A pasta machine's thickness knob is locked by one fixed pin on a 1.5 mm steel bracket. The bracket has a 3.1 mm hole, countersunk to 4.3 mm at the back, where a gear passes 0.4 mm away. Heights count from the bracket's front face, on which the knob's hub rests. The knob's plain face is at 1.3 mm; a curved track, 3.3 mm wide, is sunk into it up to 3.3 mm, and from there 3.3 mm locking holes go on to 5.3 mm. Pulled out 3 mm, the knob must come free of the pin in the holes but stay guided by it in the track. A hard twist of 2 N m at the 13 mm hole radius loads the pin sideways with 154 N. Yearly need: 50,000.

The pin has to reach through the holes at rest and stay in the track when the knob is out. A 3 mm nose, 5.6 mm high, does both: with the knob pulled 3 mm, its tip is 0.7 mm short of the holes and still 1.3 mm inside the track. A 0.3 mm chamfer helps it into the next hole.

The 154 N acts about 4.3 mm above the bracket. A collar, 5.5 mm across and 1 mm high, steadies the pin there and shortens the free arm to 3.3 mm, so the bending stress is 154 × 3.3 / 2.65 = 192 MPa. The collar stays 0.3 mm below the knob's face.

Cold heading suits this shape: C10C wire with the collar upset, then zinc plated. The 3.1 mm tail is riveted into the countersink and ends flush, clear of the gear.

The part in OpenSCAD (millimetres):

```openscad
// Index pin. Its collar stands on the bracket (the brace), and its tail is riveted flush into the countersink.
// z = 0 is the bracket's back face; its front face, from which the brief counts heights, is at z = 1.5.

$fn = 96;

BRACE_T = 1.5;
PIN_D = 3;
PIN_PROUD = 5.6;
PIN_COLLAR = [5.5, 1];
PIN_HOLE = 3.1;
PIN_SINK = 4.3;

PIN_TOP = BRACE_T + PIN_PROUD;
PIN_NOSE = [
    [PIN_COLLAR[0] / 2, BRACE_T],
    [PIN_COLLAR[0] / 2, BRACE_T + PIN_COLLAR[1]],
    [PIN_D / 2, BRACE_T + PIN_COLLAR[1]],
    [PIN_D / 2, PIN_TOP - 0.3],
    [PIN_D / 2 - 0.3, PIN_TOP],
    [0, PIN_TOP]
];

module index_pin() {
    rotate_extrude()
        polygon(concat(
            [
                [0, 0],
                [PIN_SINK / 2, 0],
                [PIN_HOLE / 2, (PIN_SINK - PIN_HOLE) / 2],
                [PIN_HOLE / 2, BRACE_T]
            ],
            PIN_NOSE
        ));
}

index_pin();
```
